The underside of a vacuum pump needs a removable, airtight lid over its lower bearing, 1,000 a year. It seats on a flat face in a recess 85.6 mm across and 10 mm deep, with four M4 threads on a 76 mm circle and a 62 × 2 mm O-ring in a groove 1.52 mm deep and 2.7 mm wide, which is open towards a 62 mm central bore; nothing, screw heads included, may stand out of the recess. Measured from that face, a fixed bearing cover lies 2 mm inside, while the end of a shaft with a nut 14 mm over its corners turns at 56,000 rpm and reaches 5.1 mm outward, and air presses on the lid with about 350 N.

The shaft's end decides the shape, because it reaches almost as far out as the lid is thick. The lid is a disc 85 mm across and 5.5 mm thick, turned from 6061-T6, with a 20 mm well in the middle that leaves 0.9 mm beyond the shaft.

The well is 7.5 mm deep, more than the 7 mm of disc and spigot together. A boss 26 mm across and 3 mm high on the outside closes it with a 2.5 mm floor. The boss ends 1.5 mm inside the recess, and the 4 mm high screw heads end 0.5 mm inside it.

A low spigot, 61.6 mm across and 1.5 mm high, closes the groove's open side, so that the air can't push the O-ring into the bore, and stops 0.5 mm short of the bearing cover. It is too low to centre the lid in the bore. The screws place the lid to within 0.25 mm by their 4.5 mm holes, which is enough, as the nut has 3 mm of room around it in the well. The flat flange comes down metal to metal, so the groove's depth sets the O-ring's squeeze at 24%, whatever the torque. With vacuum inside, the air presses the lid onto its seat, so the four screws only have to close the seal.

The part in FreeCAD (millimetres):

```python
"""Bottom cap. z = 0 is the disc's outer face; the face that seats on the pump is at z = CAP_T, and +z points into the pump."""

import math

import FreeCAD as App
import Part
from FreeCAD import Vector

EDGE = 0.5
CLEAR = {3: 3.4, 4: 4.5, 6: 6.6}
ROOM_R = 31
CAP_R = 42.5
CAP_T = 5.5
CAP_SPIGOT = 1.5
CAP_WELL_R, CAP_WELL_H, CAP_BOSS_R, CAP_BOSS_H, CAP_SCREW_R, CAP_SCREWS = 10, 7.5, 13, 3, 38, 4


def turned(profile, arc=360):
    """The solid that an (r, z) outline sweeps about the z axis."""
    points = [Vector(r, 0, z) for r, z in profile]
    face = Part.Face(Part.makePolygon(points + points[:1]))
    return face.revolve(Vector(0, 0, 0), Vector(0, 0, 1), arc)


CAP_TOP = CAP_T + CAP_SPIGOT
CAP_OUTSIDE = [(ROOM_R - 0.2, CAP_TOP), (ROOM_R - 0.2, CAP_T), (CAP_R - EDGE, CAP_T), (CAP_R, CAP_T - EDGE), (CAP_R, EDGE), (CAP_R - EDGE, 0)]
CAP_BOSS = [(CAP_BOSS_R, 0), (CAP_BOSS_R, EDGE - CAP_BOSS_H), (CAP_BOSS_R - EDGE, -CAP_BOSS_H)]

cap = turned([(0, CAP_TOP), *CAP_OUTSIDE, *CAP_BOSS, (0, -CAP_BOSS_H)])

# clears the shaft's nut
cap = cap.cut(Part.makeCylinder(CAP_WELL_R, CAP_WELL_H, Vector(0, 0, CAP_TOP - CAP_WELL_H)))

for i in range(CAP_SCREWS):
    angle = 2 * math.pi * i / CAP_SCREWS
    base = Vector(CAP_SCREW_R * math.cos(angle), CAP_SCREW_R * math.sin(angle), -1)
    cap = cap.cut(Part.makeCylinder(CLEAR[4] / 2, CAP_T + 2, base))

result = cap
Part.show(result)
```
